A scanning lidar looks ahead of a mobile robot, and needs a seat on the front of the chassis.

- Chassis: a 40 mm high profile with a vertical front face and an 8 mm slot for M6 nuts along its middle. Slot centre is z = 0, front face is y = 0.
- Lidar: 60 x 60 mm foot, 0.2 kg, four M3 threads underneath on a 40 mm square. It looks out between 44 and 74 mm above its foot, over 270°.
- The front wheels stand to both sides, with their tops at z = 120. They must not block the view.
- Stay within 80 mm of the chassis face.
- People will lean on it or bump it: allow 50 N downwards at the front edge.
- Indoor use. Five a year, with no tooling.

The view sets the height. With the lidar's foot at z = 86 its window starts at 130, 10 mm over the wheels. That calls for a shelf held well above the slot, so the bracket is an L with gussets. At five a year I print it in PA12 powder, which needs no tool and gives the ribs for nothing.

The shelf is 72 mm wide, 69 mm deep and 6 mm thick, a little larger than the lidar's foot. Four 3.4 mm holes let the M3 screws in from below. The 6 mm back wall runs down to the lower edge of the profile and takes two M6 screws, 52 mm apart, in the slot.

Two 4 mm gussets at the outer edges stiffen the corner over 45 mm each way, and leave the middle free for a screwdriver. Below them the wall bends alone: 50 N at 66 mm on a 72 x 6 mm section is about 8 MPa, which PA12 bears easily.

The part in build123d (millimetres):

```python
"""Lidar bracket. y = 0 lies on the front of the chassis; z = 0 is the floor, 180 below the slot's centre, so z is 180 more here than in the brief."""

from build123d import *

CLEAR = {2.5: 2.9, 3: 3.4, 4: 4.5, 5: 5.5, 6: 6.6}
BEAM = 40
BEAM_Z = 180
OVERHANG = 71
LIDAR_Y = -128
LIDAR_Z = 266
LIDAR_HOLES = 40
BRACKET_W, BRACKET_T, BRACKET_Z, BRACKET_D, BRACKET_SCREWS = 72, 6, 160, 69, (-26, 26)
DOWN = (Align.CENTER, Align.CENTER, Align.MAX)
TO_Y = Rot(-90, 0, 0)


def drill(places, d, depth):
    with Locations(*places):
        Cylinder(d / 2, depth, align=DOWN, mode=Mode.SUBTRACT)


def block(x, y, z, mode=Mode.ADD):
    """A box between the limits x, y and z."""
    with Locations((sum(x) / 2, sum(y) / 2, sum(z) / 2)):
        Box(abs(x[1] - x[0]), abs(y[1] - y[0]), abs(z[1] - z[0]), mode=mode)


def both(size):
    return -size / 2, size / 2


def lidar_holes():
    return [Pos(s * LIDAR_HOLES / 2, t * LIDAR_HOLES / 2) for s in (-1, 1) for t in (-1, 1)]


shelf, lidar = LIDAR_Z - BRACKET_T, LIDAR_Y + OVERHANG + BEAM / 2
with BuildPart() as bracket:
    block(both(BRACKET_W), (-BRACKET_T, 0), (BRACKET_Z, LIDAR_Z))
    block(both(BRACKET_W), (-BRACKET_D, 0), (shelf, LIDAR_Z))
    fillet(bracket.edges().filter_by(Axis.Z).group_by(Axis.Y)[0], 3)
    with BuildSketch(Plane.YZ.offset(-BRACKET_W / 2), Plane.YZ.offset(BRACKET_W / 2 - 4)):
        with BuildLine():
            Polyline((-BRACKET_T, shelf - 45), (-BRACKET_T, shelf), (-BRACKET_T - 45, shelf))
            RadiusArc((-BRACKET_T - 45, shelf), (-BRACKET_T, shelf - 45), 60)
        make_face()
    extrude(amount=4, dir=(1, 0, 0))
    drill([Pos(x, 0, BEAM_Z) * TO_Y for x in BRACKET_SCREWS], CLEAR[6], BRACKET_T)
    drill([Pos(0, lidar, LIDAR_Z) * at for at in lidar_holes()], CLEAR[3], BRACKET_T)

result = bracket.part
```
